- Job: close an open channel inside a drone's hollow arm into a stiff box.
- Datum: the landing leg's axis (x = 0, outward along the arm) and the top of the plate that lies across the channel there (z = 0).
- Channel below: 0.8 mm aluminium, 20.0 mm wide inside at x = 0, each side closing by 1.6° outward. The underside of its floor is at z = -13.4, its walls end at z = 5, and it runs to x = 147.
- Arm's roof: inner face at z = 20.8 at x = 0, falling outward by 4.2°. All joints are glued.
- Inside: a plate tongue 1.5 mm thick under the roof from the root to x = 8, a motor mount's tang from x = 131, and an 8 mm conduit.
- Load: 24 N upward at x = 180; the motor also twists the arm.
- Mass matters. 480 a year.

Twist decides the form. Halfway out, the open channel has a torsion constant of about 8 mm⁴; closed, the box has about 5,000. So the cap is an inverted channel that nests in the lower one, with 0.1 mm for glue on each side and a 5 mm overlap of the walls.

It is folded from 0.5 mm 5052-H32, which bends to an inner radius of one thickness. At the leg, 24 N × 0.18 m over a 34 mm deep box gives 127 N in the roof; on 19.8 × 0.5 mm that is 13 MPa, and about 14 further out, where the box is slimmer.

The width tapers with the lower channel. The walls are 22 mm deep at the root and 10 mm at the tip, because the roof slopes while their edges stay level. Those edges stand on the cross plate, and the tip's roof lies on the tang. The cap thus finds its own height, and 0.2 mm remains for glue under the arm's roof.

The model, in CadQuery:

```python
"""Spar cap. Bonded into the spar and along the roof of the arm. It stands on the leg plate at its root and lies on the motor mount's tang at its tip, which set its height.
Drawn upside down: z = 0 is the outside of its roof, from which the walls rise, and x runs outward along the roof's slope. The origin lies on the leg's axis, 20.6 above the top of the leg plate"""

import math
import cadquery as cq

LEG = 123 * math.sqrt(2)
SEAM = 229.5
WALL = 1.6
WIDE_BOND = 0.2  # glue line
SEAT = 253
RIM = 264
ARM_TOP = [(152, 251), (170, 249.7), (296, 240.4), (308, 239.5)]
CROWN = [(0, RIM), (116, RIM), (126, RIM), (138, 252), *ARM_TOP, (316, 239.5), (326, SEAT), (332, SEAT), (400, SEAT)]
SPAR_END = 321
CAP_START = 158
SPAR_W, SPAR_TAPER = 21.6, 1.6  # width over the leg; degrees by which each side closes toward the pod
SPAR_T, CAP_T, SPAR_GLUE, SPAR_LAP = 0.8, 0.5, 0.1, 227
CAP_W = SPAR_W - 2 * (SPAR_T + SPAR_GLUE)


def between(rows, x):
    """The row of a table at x."""
    k = next((k for k in range(1, len(rows)) if rows[k][0] > x), len(rows) - 1)
    a, b = rows[k - 1], rows[k]
    return [p + (q - p) * (x - a[0]) / (b[0] - a[0]) for p, q in zip(a[1:], b[1:])]


def crown(grow=0.0):
    """The upper skin's turned profile as (radius, distance from the seam), moved outward by grow.
    A fair quadratic curve inside its control polygon, whose spans meet at the middles of the polygon's sides."""
    points = [cq.Vector(r, z - SEAM, 0) for r, z in CROWN]
    joints = [points[0], *((a + b) * 0.5 for a, b in zip(points[1:-2], points[2:-1])), points[-1]]
    rows = []
    for a, b, c in zip(joints, points[1:-1], joints[1:]):
        for k in range(100):
            t = k / 100
            place = a * (1 - t) ** 2 + b * (2 * t * (1 - t)) + c * t**2
            tangent = ((b - a) * (1 - t) + (c - b) * t).normalized()
            place = place + cq.Vector(0, 0, 1).cross(tangent) * grow
            rows.append((place.x, place.y))
    return rows


def spar_plane():
    """The straight roof of an arm along x, less a glue line; its origin lies over the leg, and it faces into the arm."""
    rows = crown(-WALL - WIDE_BOND)
    near, far = (cq.Vector(x, 0, between(rows, x)[0]) for x in (200, 290))
    along = (far - near).normalized()
    origin = near + along * ((LEG - near.x) / along.x)
    return cq.Plane(origin, along, along.cross(cq.Vector(0, -1, 0)))


def spar_half(along, width=SPAR_W):
    """Half the width of a channel, at a distance from the leg."""
    return width / 2 - along * math.tan(math.radians(SPAR_TAPER))


def spar_block(start, end, width, high, radius):
    """The tapered outside of a channel, standing on z = 0."""
    return (
        cq.Workplane("XY")
        .polyline([(x, k * spar_half(x, width)) for x, k in ((start, -1), (end, -1), (end, 1), (start, 1))])
        .close()
        .extrude(high)
        .faces("<Z")
        .edges("<Y or >Y")
        .fillet(radius)
    )


# the free edge of the walls as (along, height) from the channel's own floor
plane = spar_plane()
edge = []
for x in (CAP_START, SPAR_END):
    point = plane.toLocalCoords(cq.Vector(x, 0, SPAR_LAP - SEAM))
    edge.append((point.x, point.z))
start, end = edge[0][0], edge[-1][0]

above_walls = (
    cq.Workplane("XZ")
    .polyline([(start - 1, edge[0][1]), *edge, (end + 1, edge[-1][1]), (end + 1, 31), (start - 1, 31)])
    .close()
    .extrude(CAP_W, both=True)
)

result = (
    spar_block(start, end, CAP_W, 30, 2 * CAP_T)
    .cut(spar_block(start - 1, end + 1, CAP_W - 2 * CAP_T, 30, CAP_T).translate((0, 0, CAP_T)))
    .cut(above_walls)
)
```
